When a laser engraver's head overruns, it must meet its plated steel end stops softly and without marking them. One buffer on each side of the head's carriage takes the blow.

- The moving head has 0.32 kg and may arrive at 0.5 m/s, so 0.04 J per blow.
- The buffers stand upright on the carriage, each on an M3 screw. The two screws are 60 mm apart in the direction of travel.
- The carriage's edge is 5 mm outside each screw and must never touch.
- The stops are flat vertical faces, 378 mm apart, which reach from 8 mm below the carriage's top to 8 mm above it.
- The head needs at least 303 mm of travel.
- Another plate lies 15 mm above the carriage; the screw's head must fit under it too.
- Smoke and dust, no lubrication.
- 2,400 a year.

A round buffer works at any angle, so nobody has to line it up when the screw is tightened. I turn it from polyurethane rod of 90 Shore A in one chucking: tough, clean, and far softer than the plated steel.

The diameter has a narrow window. The buffer gives about 1 mm under a blow, so the radius must exceed 6 to protect the carriage's edge. Travel is 378 - 60 - D, so 303 allows at most 15. I choose 14: the buffer stands 2 mm proud of the edge, which keeps about 1 mm clear in a blow, and travel is 304.

Height is 6, which lies wholly within the stop's face and leaves 9 mm above for the screw's head. The bore of 3.2 fits closely on M3, so the buffer can't shift much under a blow and change the end position. A bevel of 1 mm runs round the upper rim.

Acetal would spare the plating too, but wouldn't meet the stop softly. Solid acetal gives only about 0.1 mm, so against a rigid stop 0.04 J would make a peak near 2 x 0.04 / 0.0001 = 800 N, some 250 times the head's weight. The polyurethane's 1 mm brings the peak down to near 2 x 0.04 / 0.001 = 80 N. A hard-driven screw would squeeze so soft a buffer out of shape, so it is only drawn snug, and thread locker holds it.

The model, in build123d:

```python
"""Buffer."""

import math
from build123d import *

BUFFER_D = 14  # polyurethane of 90 Shore A: 2 proud of the carriage's edge, of which a blow takes about 1
BUFFER_BORE = 3.2
BUFFER_H = 6


def sin(angle):
    return math.sin(math.radians(angle))


def cos(angle):
    return math.cos(math.radians(angle))


def tan(angle):
    return sin(angle) / cos(angle)


def outline(*corners):
    """A closed sketch through corners (x, y), or (x, y, radius) where they are rounded."""
    points, edges, ends = [Vector(c[0], c[1]) for c in corners], [], []
    for k, (corner, point) in enumerate(zip(corners, points)):
        back, on = (points[k - 1] - point).normalized(), (points[(k + 1) % len(points)] - point).normalized()
        reach = corner[2] / tan(back.get_angle(on) / 2) if len(corner) > 2 else 0
        ends.append((point + back * reach, point + on * reach))
        if reach:
            edges.append(Edge.make_tangent_arc(ends[-1][0], -back, ends[-1][1]))
    edges += [Edge.make_line(a[1], b[0]) for a, b in zip(ends, ends[1:] + ends[:1]) if (a[1] - b[0]).length > 1e-6]
    return Face(Wire(edges))


def spin(*corners, mode=Mode.ADD):
    """Revolves the corners (radius, z) about z."""
    revolve(Plane.XZ * outline(*corners), Axis.Z, mode=mode)


r, bore = BUFFER_D / 2, BUFFER_BORE / 2
with BuildPart() as buffer:
    spin((bore, 0), (r, 0), (r, BUFFER_H - 1), (r - 1, BUFFER_H), (bore, BUFFER_H))

result = buffer.part
```
